The hub motor of a delivery robot has a fixed 17 mm axle with two flats 14 mm apart. It lies in a slot across an aluminium boss, whose underside measures 32 mm along the axle and 52 mm across it. The axle's lower flat stands 0.5 mm proud of that underside. Design the piece that holds the axle in from below. The boss has four M6 threads, 16 mm apart along the axle and 34 mm across it, centred on the slot. The axle must not turn under 20 N m of motor torque, nor tilt when the tyre, 69 mm outboard of the boss's middle, carries 250 N. Yearly need: 3,000.

A flat bar across the slot is enough, as long as it stays stiff while it bridges the 0.5 mm gap. I make it 32 x 52 mm like the boss, laser-cut and zinc plated, with four 6.6 mm holes.

The M6 screws get 4 N m, roughly 3.3 kN each, or 13.3 kN together. The axle's flat is 9.6 mm wide, so the torque that would rock it loose is 13.3 kN x 4.8 mm = 64 N m, three times the motor's peak. The tyre's 250 N x 69 mm = 17 N m of tilt is small against 13.3 kN x 16 mm.

The screws sit 12.2 mm outside the flat's edge, so the plate bends with 6.65 kN x 12.2 mm = 81 N m. At 8 mm thick that is 238 MPa: fine for S355, too much for S235. At 6 mm it would be 423 MPa, and even S355 would yield.

The model, in CadQuery:

```python
"""Axle clamp."""

import cadquery as cq

CLEAR = {3: 3.4, 4: 4.5, 5: 5.5, 6: 6.6, 10: 10.5}  # clearance holes
CARRIER_W = 32
CLAMP_BOLTS = (16, 34)
CLAMP_L = 52
CLAMP_T = 8

result = (
    cq.Workplane("XY")
    .box(CARRIER_W, CLAMP_L, CLAMP_T, centered=(True, True, False))
    .edges("|Z")
    .fillet(4)
    .faces(">Z")
    .workplane(origin=(0, 0, CLAMP_T))
    .rarray(*CLAMP_BOLTS, 2, 2)
    .hole(CLEAR[6])
)
```
